Behind the piston of a short-stroke air cylinder sits a plug that keeps a cushion seal closed, so that exhaust air must leave through a throttle. Over the whole 10 mm stroke the seal's lip may not lose contact with the full diameter.

Datum: the floor of a 2 mm recess in the piston's rear face, where this part stands. The seal is for 20 mm. Its lip is between 7.5 and 19 mm from the datum, depending on the stroke. In the recess lies a soft buffer ring, 2 mm thick with a hole of about 17 mm, which this part must hold down.

A 10 mm stud runs through the middle, and an M10 nut, 16 mm across flats, clamps the part against the piston with about 7.5 kN. An O-ring in the piston seals the stud; its groove opens in the recess's floor, 12.9 mm wide at the mouth, and this part must close it. Behind the piston the chamber is 24 mm wide at its mouth. Build rate: 3,000 a year.

One turned sleeve does four jobs: cushion plug, spacer under the nut, clamp for the buffer and lid for the O-ring's groove. It is 6061 bar with a 10.1 mm hole.

The full 20 mm diameter reaches to 20 mm from the datum, 1 mm past the farthest place of the lip. The last 2 mm taper to 18.5 mm, so that the boss enters the seal at assembly without catching the lip. That makes 22 mm in all.

The foot is 17 mm in diameter and 1.7 mm high. Above it the boss steps out to 20 mm and presses the 2 mm buffer ring down by 0.3 mm. The foot still reaches the metal floor, so the nut's force runs through aluminium and not through the soft ring. At the foot's chamfered end the section is 131 mm², but the O-ring's groove takes the middle of the seat: only the ring between 12.9 and 16.4 mm bears, 81 mm², and 7,500 / 81 gives 93 MPa. Under the nut, between the hole's 10.7 mm mouth and the edge of the nut's bearing face at 14.6 mm or more, it is 77 mm² and 97 MPa. Both are far below the alloy's yield of about 276.

CAD program (build123d, mm):

```python
"""Rear boss."""

from build123d import *

LEAD = 0.3  # lead-in of holes and spigots
BUFFER_T = 2
BOSS_D, CUSHION_L, BOSS_TAPER_L, BOSS_TIP_D = 20, 20, 2, 18.5  # its full diameter stays in the seal over the whole stroke
BOSS_HOLE = 10.1
BOSS_FOOT_D, BOSS_FOOT_L = 17, 1.7  # the step above it squeezes the buffer by 15%
BOSS_L = CUSHION_L + BUFFER_T
DOWN = (Align.CENTER, Align.CENTER, Align.MAX)
CUT = Mode.SUBTRACT


def outline(corners, plane=Plane.XY):
    """A sketch through corners (u, v) or (u, v, radius)."""
    with BuildSketch(plane) as sketch:
        with BuildLine():
            Polyline(*[c[:2] for c in corners], close=True)
        make_face()
        for u, v, *radius in corners:
            if radius and radius[0]:
                fillet(sketch.vertices().sort_by_distance((u, v, 0))[0], radius[0])
    return sketch.sketch


def half_section(corners):
    """The sketch that a round piece is revolved from; corners are (diameter, z)."""
    return outline([(d / 2, *rest) for d, *rest in corners], Plane.XZ)


def bored(d, depth, lead=0.0):
    """A flat-bottomed hole down from each current place, with a lead-in chamfer."""
    Cylinder(d / 2, depth, align=DOWN, mode=CUT)
    if lead:
        Cone(d / 2, d / 2 + lead, lead, align=DOWN, mode=CUT)


def boss_blank():
    """A cushion boss, from its foot on the piston at z = 0 to its tapered tip."""
    return half_section([
        (BOSS_HOLE, 0), (BOSS_FOOT_D - 2 * LEAD, 0), (BOSS_FOOT_D, LEAD), (BOSS_FOOT_D, BOSS_FOOT_L), (BOSS_D, BOSS_FOOT_L),
        (BOSS_D, BOSS_L - BOSS_TAPER_L), (BOSS_TIP_D, BOSS_L), (BOSS_HOLE, BOSS_L)])


with BuildPart() as boss:
    revolve(boss_blank())
    with Locations((0, 0, BOSS_L)):
        bored(BOSS_HOLE, BOSS_L, LEAD)

result = boss.part
```
